This is the shaft of a drone's rotor, which turns at up to 6,500 rpm and hangs the aircraft from its propeller with up to 30 N, plus 21 N from a preload spring. Measured up from the underside of the lower bearing, two 686 bearings (6 mm bore) sit at 0 to 5 and 21 to 26 mm, the rotor's aluminium bell grips the shaft from 30 to 36 mm, and the propeller, with an 8 mm centring bore, sits from 38.4 to 50.4 mm and is taken off by hand after each job. Below the bearing there is a pocket 11.8 mm wide and 1.4 mm deep, then one 7 mm wide down to 2.8 mm. Drive torque passes from bell to propeller directly; 40,000 a year, used in rain.

The shaft needs two diameters, a hard surface and no rust. I head it cold from 420 stainless wire, which wastes far less than turning a bar of the larger size, then harden it to 50 HRC and grind it. Hardness matters most at the top, where a propeller is pushed on and off for years.

The stem is 5.99 mm for the bearings. The head is 7.97 mm, 0.03 mm under the propeller's bore, and 12 mm long, so it ends 2.4 mm below the propeller's top. Its underside rests on the bell, so the lift pulls on a solid shoulder and doesn't depend on the press fit. Heading and grinding leave a radius in the corner under the head, and a bore with a sharp edge would ride on it and hold the head off the bell. I draw that radius at 0.3 mm, which is the most it may be, and ask the bell's designer for a 0.5 mm chamfer at the top of the bore to clear it. The head keeps a seat about 0.5 mm wide, or 11.7 mm², on which the 51 N of lift and preload press with only 4.4 N/mm².

At the bottom a rolled groove, 5 mm in diameter and 0.75 mm wide, takes a standard clip, with a 0.3 mm shim between it and the bearing. Together they bear the 51 N. The shaft ends 2.4 mm below the bearing, inside the pocket.

The model, in FreeCAD:

```python
"""Motor shaft, propeller end up. z = 0 lies 1 mm above the underside of the lower bearing."""

import FreeCAD as App
import Part
from FreeCAD import Vector

BASE_H = 25
PILOT_H = 1
BEARING_BORE = 6
BEARING_W = 5
BEARINGS_Z = (-PILOT_H, BASE_H - BEARING_W)
BELL_TOP = 35
SHAFT_D, SHAFT_END, SHAFT_HEAD_D, SHAFT_HEAD_H = BEARING_BORE - 0.01, -3.4, 7.97, 12
HEAD_CORNER = 0.3  # largest radius under the head; the bell's bore needs a 0.5 chamfer to clear it
CLIP_GROOVE_D, CLIP_T, SHIM_T = 5, 0.7, 0.3
CLIP_Z = BEARINGS_Z[0] - SHIM_T - CLIP_T


def turned(profile):
    """Revolves a profile of diameters and heights about the z axis."""
    points = [Vector(d / 2, 0, z) for d, z in profile]
    section = Part.Face(Part.makePolygon(points + points[:1]))
    return section.revolve(Vector(0, 0, 0), Vector(0, 0, 1), 360)


top = BELL_TOP + SHAFT_HEAD_H
shaft = turned([(0, SHAFT_END), (SHAFT_D - 0.6, SHAFT_END), (SHAFT_D, SHAFT_END + 0.3), (SHAFT_D, CLIP_Z), (CLIP_GROOVE_D, CLIP_Z),
                (CLIP_GROOVE_D, CLIP_Z + CLIP_T + 0.05), (SHAFT_D, CLIP_Z + CLIP_T + 0.05), (SHAFT_D, BELL_TOP),
                (SHAFT_HEAD_D, BELL_TOP), (SHAFT_HEAD_D, top - 0.6), (SHAFT_HEAD_D - 1.2, top), (0, top)])
under_head = [e for e in shaft.Edges
              if isinstance(e.Curve, Part.Circle) and abs(e.Curve.Center.z - BELL_TOP) < 0.1]
shaft = shaft.makeFillet(HEAD_CORNER, [min(under_head, key=lambda e: e.Curve.Radius)])

result = shaft
Part.show(result)
```
